A moving carriage in a microplate reader gets its leads through a small cable chain. The chain lies on its side on the chamber's floor and rolls to and fro in a U. A guide must keep it in its lane.

Datum: the centreline of the chain's moving run, level with the front of its fixed end.

- Chain: 8 mm wide, 10 mm high. The fixed run lies 56 mm to the right.
- The U reaches 168.5 mm to the rear at most. The chamber's rear wall stands at 170.5 mm, its front wall 132 mm ahead.
- A leg of the carriage passes 7.5 mm to the left.
- M3 threads in the floor: 37 and 47 mm to the right, both 9 mm back, which also hold the chain's fixed end; and 32.5 mm right, 97 mm ahead.
- A heated pan hangs 13 mm above the floor.
- At the fixed end the leads come out forward and turn right.
- Make 1,000 a year. Spilled samples may reach it.

The chain must not bulge into the carriage's leg, and only 3.5 mm lies between the two. A bent sheet wall fits there: 1 mm of play to the chain, 1.5 mm of steel and 1 mm to the leg.

I make the tray from 1.5 mm stainless steel 304, laser cut and folded twice. The chain slides on bare metal, so no paint can wear off, and a spill does not rust it.

Inside, the trough is 66.5 mm wide for a loop of 56 + 8 = 64 mm. The walls rise 10 mm from the chamber's floor and guide most of the chain's height. Chain and tray floor together are 11.5 mm high and pass under the pan.

The floor runs back to 169 mm, so the loop is still carried in its rearmost place. Ahead of the fixed end I leave out the right wall and a 12 mm strip of floor, where the leads turn out. Two of the three screw holes also take the chain's end link, which saves separate fixings.

CAD program (FreeCAD, mm):

```python
"""Cable tray. The trough on the chamber's floor in which the carriage's cable chain runs.

The brief's datum lies at x = -102.5, y = -18. x runs to the right, y to the rear, and z up from the chamber's floor.
"""

import math

import FreeCAD as App
import Part
from FreeCAD import Vector

Z = Vector(0, 0, 1)
CLEAR = {2: 2.4, 2.5: 2.9, 3: 3.4, 4: 4.5}
SHEET = 1.5
CHAIN_X = -102.5
CHAIN_R = 28
CHAIN_SIZE = (8, 10)
LINK_YS = (6, -18)
LINK_HOLES = [(x, 9) for x in (9, 19)]
TRAY_XS, TRAY_YS, TRAY_H = (CHAIN_X - 3.5, CHAIN_X + 2 * CHAIN_R + CHAIN_SIZE[0] / 2), (-132, 151), 10
TRAY_HOLES = [(CHAIN_X + 2 * CHAIN_R - x, LINK_YS[1] + y) for x, y in LINK_HOLES] + [(-70, -115)]


def block(xs, ys, zs):
    return Part.makeBox(xs[1] - xs[0], ys[1] - ys[0], zs[1] - zs[0], Vector(xs[0], ys[0], zs[0]))


def holes(d, depth, points):
    return [Part.makeCylinder(d / 2, depth, Vector(x, y, 0)) for x, y in points]


def flange(start, end, height):
    """Folds the sheet up on the left of an edge, at an inside radius of one thickness."""
    start = Vector(*start, 0)
    along = Vector(*end, 0) - start
    out = Z.cross(along).normalize()

    def point(x, z):
        return start + out * x + Z * z

    def bend(r):
        """The quarter circle from the floor up to the wall."""
        c = r * math.sqrt(0.5)
        return Part.Arc(point(0, 2 * SHEET - r), point(c, 2 * SHEET - c), point(r, 2 * SHEET)).toShape()

    wall = Part.makePolygon([
        point(2 * SHEET, 2 * SHEET),
        point(2 * SHEET, height),
        point(SHEET, height),
        point(SHEET, 2 * SHEET),
    ])
    foot = Part.makeLine(point(0, SHEET), point(0, 0))
    section = Part.Wire([bend(2 * SHEET)] + wall.Edges + [bend(SHEET), foot])
    return Part.Face(section).extrude(along)


(left, right), (front, rear) = TRAY_XS, TRAY_YS
part = block(TRAY_XS, TRAY_YS, (0, SHEET))
part = part.cut(block((right - 12, right), (front, LINK_YS[1]), (0, SHEET)))  # the leads leave here
part = part.multiFuse([
    flange((left, front), (left, rear), TRAY_H),
    flange((right, rear), (right, LINK_YS[1]), TRAY_H),
])
part = part.cut(Part.makeCompound(holes(CLEAR[3], SHEET, TRAY_HOLES)))

result = part.removeSplitter()
Part.show(result)
```
